- Six of these hold two stacked plastic case sections under the aluminium frame of a robot servo.
- Clamped height from head seat to frame: 66 mm at four places, 62.5 mm at the other two. One screw should serve all six.
- The frame has M3 x 0.5 threads, 14 mm long and open at both ends. A screw from the far side fills the last 4.5 mm.
- Holes through the plastic narrow to 3.4 mm.
- Heads sit in recesses 8.6 mm wide. At the four longer places the seat is 2 mm above the surface the servo stands on, and the head must not touch it.
- Load: light clamping on plastic, and handling. The owner undoes the screws to change settings.
- Dry rooms. 9,000 a year.

One length has to suit two clamped heights. At 70.5 mm the screw enters the frame by 4.5 mm at four places and by 8 mm at the other two. The first is one and a half diameters in aluminium, and the second stays clear of the screw from the far side.

Standard M3 button screws aren't made this long, so it is a special. At 9,000 a year it is headed from C10C wire, its thread is rolled, and it is nickel-plated.

Rolling raises the thread from a thinner blank. The shank simply stays at blank size, 2.675 mm, which also gives room in the 3.4 mm holes. The thread is 12 mm long and covers both depths of entry.

Light clamping on plastic won't keep a bare thread from working loose. So the thread gets a dry nylon locking patch after plating, from 1 to 4 mm behind the tip. There it grips the frame at all six places, and it can be undone a few times.

The button head is 5.7 mm across and 1.65 mm high, so it stays inside the 2 mm recess. It takes a 2 mm hexagon key. A 0.2 mm radius under the head softens the corner to the shank.

The model, in FreeCAD:

```python
"""Case screw. Longer than ISO 7380 goes in M3; its shank stays at the size of the thread's blank."""

import math

import FreeCAD as App
import Part
from FreeCAD import Vector

M3 = 3
LEAD_IN = 0.3
BUTTON_HEAD_D, BUTTON_HEAD_H, BUTTON_RIM_H, BUTTON_TOP_D, BUTTON_DOME_R = 5.7, 1.65, 0.3, 2.6, 3  # ISO 7380 M3
KEY_AF_M3 = 2
SOCKET_DEPTH = 1.1
M3_PITCH = 0.5
CASE_SCREW_L, CASE_THREAD_L, CASE_SHANK_D, UNDER_HEAD_R = 70.5, 12, M3 - 0.65 * M3_PITCH, 0.2  # through both shells into the frame


def button_headed(shank):
    """A screw with the head of ISO 7380 M3, from the (radius, z) corners of its shank."""
    corners = [(BUTTON_TOP_D / 2, BUTTON_HEAD_H), (0, BUTTON_HEAD_H), *shank, (BUTTON_HEAD_D / 2, 0), (BUTTON_HEAD_D / 2, BUTTON_RIM_H)]
    points = [Vector(r, 0, z) for r, z in corners]
    top, rim = points[0], points[-1]
    chord = rim - top
    sagitta = BUTTON_DOME_R - math.sqrt(BUTTON_DOME_R**2 - (chord.Length / 2) ** 2)
    outward = Vector(-chord.z, 0, chord.x).normalize()
    dome = Part.Arc(rim, (top + rim) * 0.5 + outward * sagitta, top).toShape()
    profile = Part.Face(Part.Wire(Part.makePolygon(points).Edges + [dome]))
    screw = profile.revolve(Vector(0, 0, 0), Vector(0, 0, 1), 360)

    corner_r = KEY_AF_M3 / 2 / math.cos(math.pi / 6)
    hexagon = [Vector(corner_r * math.cos(i * math.pi / 3), corner_r * math.sin(i * math.pi / 3), BUTTON_HEAD_H) for i in range(6)]
    socket = Part.Face(Part.makePolygon(hexagon + hexagon[:1])).extrude(Vector(0, 0, -SOCKET_DEPTH))
    return screw.cut(socket)


# the thread carries a dry nylon locking patch, from 1 to 4 mm behind the tip; the patch is left out
shank, run_out = CASE_SHANK_D / 2, CASE_THREAD_L - CASE_SCREW_L
plain = button_headed([(0, -CASE_SCREW_L), (M3 / 2 - LEAD_IN, -CASE_SCREW_L), (M3 / 2, LEAD_IN - CASE_SCREW_L), (M3 / 2, run_out), (shank, run_out), (shank, 0)])
under_head = [e for e in plain.Edges if isinstance(e.Curve, Part.Circle) and abs(e.CenterOfMass.z) < 0.01 and e.Curve.Radius < M3 / 2]

result = plain.makeFillet(UNDER_HEAD_R, under_head)
Part.show(result)
```
